- The tread under a walking robot's foot.
- Datum: middle of the foot, y backward from the leg's axis.
- Foot plate above: flat, y −144 to 72, about 47 mm to each side, 41 at the waist of the foot.
- A shoe cover surrounds the plate. Its lower edge is level with the plate's underside and lies up to 55 mm to each side, y −152 to 80. Near the heel's corners, at y 68, it is still 51 mm out.
- Screws in the plate must stay reachable from below. M4, heads 7 mm: x ±20 at y −10 and 30. Thread-forming screws, heads 5.5 mm: x ±26, y −130; x ±36, y −78; x ±34, y −52; x ±29, y 62.
- One foot at times carries the whole robot with its load, 77 kg, on smooth hall floors.
- It must not slip or clack, and is replaced when worn.
- 100 a year.

Grip and quiet steps call for rubber, and the plate above is flat, so the sole is cut from 4 mm natural rubber sheet. A laser cuts outline and holes in one pass without a tool, which suits a hundred a year.

The outline follows the shoe's edge and not the smaller plate: 232 mm long and up to 56 mm to each side at the ball of the foot. That keeps the shoe's hard edge off the floor, save at the heel's corners: at y 68 the shoe lies 51 mm out and the rubber only 46, so a foot that lands steeply on such a corner can clack. The outline's radius there must go from 34 to 24 mm, which brings the rubber out to 51.6 mm. The rubber's rim does not widen the base that the robot can balance on: the outer 8 mm are rubber under a thin cover, not bonded, and give way. For balance only the plate counts, 216 mm long and about 47 mm to each side. With some 18,000 mm² of rubber under it, 755 N press with only 0.04 MPa, so the sheet hardly squashes and the foot stands firm.

Twelve holes lie under the plate's screws, 7.6 mm for the M4 heads and 6.5 for the smaller ones. The shoe and the parts above can be taken off without peeling the sole. It is bonded on, so no metal of its own can touch the floor as it wears.

The model, in OpenSCAD:

```openscad
/* Sole. */

$fn = 96;

ANKLE_Y = 10;
M3_HEAD_D = 6.5;
M4_HEAD_D = 7.6;
SOLE_T = 4;
SOLE_PLAN = [[54, -152, 30], [56, -95, 120], [48, -25, 150], [57, 80, 34]];
BEND_STEPS = 24;

FOOT_SCREWS = [for (p = bolt_circle(56, 4, 45)) p + [0, ANKLE_Y]];
TOE_CAP_SCREWS = pair([26, -130]);
HEEL_CAP_SCREWS = pair([29, 62]);
SHOE_SCREWS = concat(pair([36, -78]), pair([34, -52]));

function polar(radius, angle) = radius * [cos(angle), sin(angle)];
function unit(v) = v / norm(v);

function bolt_circle(pcd, count, start = 0) =
    [for (k = [0 : count - 1]) polar(pcd / 2, start + 360 * k / count)];

// Corners of a symmetric outline from those of one side.
function both(half) =
    concat(half, [for (k = [len(half) - 1 : -1 : 0]) [-half[k][0], half[k][1], half[k][2]]]);

function pair(p) = [for (s = [1, -1]) [s * p[0], p[1]]];

// Points of the arc that rounds corner p, between the directions a and b of its sides.
function bend(p, a, b, r) =
    let (
        half = acos(a * b) / 2,
        centre = p + unit(a + b) * r / sin(half),
        from = p + a * r / tan(half) - centre,
        start = atan2(from[1], from[0]),
        sweep = -sign(cross(a, b)) * (180 - 2 * half)
    )
    [for (i = [0 : BEND_STEPS]) centre + polar(r, start + sweep * i / BEND_STEPS)];

// A closed outline through corners (u, v, radius).
function outline(corners) =
    let (n = len(corners), points = [for (c = corners) [c[0], c[1]]])
    [for (k = [0 : n - 1])
        let (
            p = points[k],
            a = unit(points[(k + n - 1) % n] - p),
            b = unit(points[(k + 1) % n] - p)
        )
        each bend(p, a, b, corners[k][2])];

module holes(points, d) {
    for (p = points)
        translate(p)
            circle(d = d);
}

module sole() {
    linear_extrude(SOLE_T)
        difference() {
            polygon(outline(both(SOLE_PLAN)));
            // they come out through the sole
            holes(FOOT_SCREWS, M4_HEAD_D);
            holes(concat(TOE_CAP_SCREWS, HEEL_CAP_SCREWS, SHOE_SCREWS), M3_HEAD_D);
        }
}

sole();
```
